- One push opens a padlock: it drives the code shaft down, then swings the latch.
- Datum: the lock's right face, at the button's mid-height; x to the left, z up, mm. Travel 2.0 to the left.
- Code shaft: 45° ramp, 3.2 wide, from x 6.9, z −1.2 up to x 9.8, z 1.7. It must go 2.0 down.
- Latch: arm at x 18.4, touched near z 4 to 5. A wrong code still lets the button move 0.5, which must not reach the arm; full travel pushes it 1.3.
- In the way: the cable's anchor, pocket from z 4.6 up between x 3.5 and 9.0; a post Ø2.2 at x 16.3, z −0.6, and one at x 2.9, z −5.7.
- The body is 10 thick; its top corner starts to round at z 4.0.
- It must not come out. Finger force up to 100 N; rain and rubbing.
- 300,000 a year.

Ramp, reach and stop can all be one zinc die casting, parted in its middle plane, so that the ramp needs no machining. Nickel plating takes the rubbing.

The pad is 7.3 mm high and 4.4 mm thick. That keeps it below the rounded corner and above the lower post, and it stands 3 mm out, more than its 2 mm travel.

A 3.2 mm wide arm runs inward from it. Its underside carries the 45° ramp that lies on the shaft's. Its top stays at z 3.55 to pass beneath the anchor, and the underside rises to z 2.0 to clear the upper post.

Beyond the anchor the arm steps up to z 5.9. This hook does two jobs. Its end stands 0.7 mm from the latch's arm, so 0.5 mm of false travel never touches it and 2 mm pushes it 1.3 mm. Its back meets the body and keeps the button in.

CAD program (CadQuery, mm):

```python
"""Button. Origin in the middle of the inner face of its pad, 2.3 inside the lock's right face; x runs to the right, out of the lock."""

import cadquery as cq

DRAFT = 1.5
PLAY = 0.1  # a side, on all that slides or turns
FIT = 2 * PLAY
CAST_R, FLOOR_R = 0.5, 0.3  # corners of cast outlines, and of their floors
IDLE = 0.7  # the button's way to the latch; under a wrong code it stops after 0.5
WIDTH = 31
DIAL_X = 22.6
HEAD_Z = 29.2
HEAD_L = 5.6
HEAD_T = 1.1
RAMP_X, RAMP_H, RAMP_W = -1.4, 2.9, 3.2  # 45 degrees, down to the right from RAMP_X
RAMP_Z = HEAD_Z + HEAD_T
BUTTON_Z, BUTTON_H, BUTTON_PROUD = 31.5, 7.3, 3
BUTTON_R, BUTTON_EDGE = 1, 0.6
BUTTON_L, BUTTON_T, HOOK_TOP = 5.3, 4.4, 37.4
BUTTON_X = WIDTH + BUTTON_PROUD - BUTTON_L
PIVOT_X = 5.8
ARM_X = 6.8
HOOK_X, HOOK_BACK = PIVOT_X + ARM_X + IDLE, DIAL_X - HEAD_L / 2  # the ends of the button's hook


def drafted(corners, width):
    """An outline in x and z, drawn out to both sides of the parting with draft."""
    outline = cq.Sketch().polygon([*corners, corners[0]]).vertices().fillet(CAST_R)
    return (
        cq.Workplane("XZ")
        .placeSketch(outline)
        .extrude(width / 2, taper=DRAFT)
        .faces("<Y")
        .edges()
        .fillet(FLOOR_R)
        .mirror("XZ", union=True)
    )


top, low, rise = BUTTON_H / 2, RAMP_Z + PLAY - BUTTON_Z, RAMP_H + FIT
end, back, hook = HOOK_X - BUTTON_X, HOOK_BACK - BUTTON_X, HOOK_TOP - BUTTON_Z
ramp = DIAL_X + RAMP_X + RAMP_H - PLAY - BUTTON_X

button = (
    cq.Workplane("XZ", origin=(BUTTON_L / 2, 0, 0))
    .placeSketch(cq.Sketch().rect(BUTTON_L, BUTTON_H).vertices().fillet(BUTTON_R))
    .extrude(BUTTON_T / 2, taper=DRAFT)
    .faces("<Y")
    .edges()
    .fillet(BUTTON_EDGE)
    .mirror("XZ", union=True)
)

# The arm, with the ramp under it and the hook at its end
arm = drafted([(BUTTON_L / 2, low), (BUTTON_L / 2, top - PLAY), (back, top - PLAY), (back, hook),
               (end, hook), (end, low + rise), (ramp - rise, low + rise), (ramp, low)], RAMP_W)

result = button.union(arm)
```
